Inside a heating element, two loose ceramic tiles lie between two metal plates until the stack is wrapped and clamped. Something must keep them in place, then and for the life of the heater.

- Tiles: 19 × 30 mm and 2.1 mm thick, side by side, running at 220 °C.
- Plates: 48.2 × 38 mm, one on each face of the tiles, with 230 V between them.
- Each plate has a lead welded into a groove near one 38 mm edge, flush with its face.
- The clamp load of 500 N must rest on the tiles alone, because it makes their electrical contact.
- The tiles must not touch each other or reach the edge of the plates.

It has to insulate at 220 °C and carry no load, so a flat frame of mica sheet is enough. One stroke of a die cuts the outline and both windows.

Thickness is the choice that matters. At 1 mm against tiles of 2.1 mm, the frame leaves 1.1 mm free between the plates. It can never share the clamp load, yet it still catches the tiles' edges.

The outline matches the plates, 48.2 × 38 mm, so the stack is squared up by its edges before it is wrapped. The windows are 19.6 × 30.6 mm, which gives each tile 0.3 mm play a side, and their centres are 22.6 mm apart.

That leaves webs of 3 mm between the tiles and at the sides, and 3.7 mm at the ends. Mica splits easily, so no web is narrower than 3 mm, and all corners are rounded to 0.8 mm.

The part in CadQuery (millimetres):

```python
"""Locating mask."""

import cadquery as cq

TILE_W = 19
TILE_L = 30
TILE_PITCH = 22.6
TILE_PLAY = 0.6
STACK_W, STACK_L, MASK_T, MASK_R = 48.2, 38, 1, 0.8  # the mask is thinner than the tiles, so that they take the whole clamp

windows = (
    cq.Workplane("XZ")
    .rarray(TILE_PITCH, 1, 2, 1)
    .rect(TILE_W + TILE_PLAY, TILE_L + TILE_PLAY)
    .extrude(MASK_T, both=True)
    .edges("|Y")
    .fillet(MASK_R)
)

mask = (
    cq.Workplane("XZ")
    .rect(STACK_W, STACK_L)
    .extrude(MASK_T / 2, both=True)
    .edges("|Y")
    .fillet(MASK_R)
    .cut(windows)
)

result = mask
```
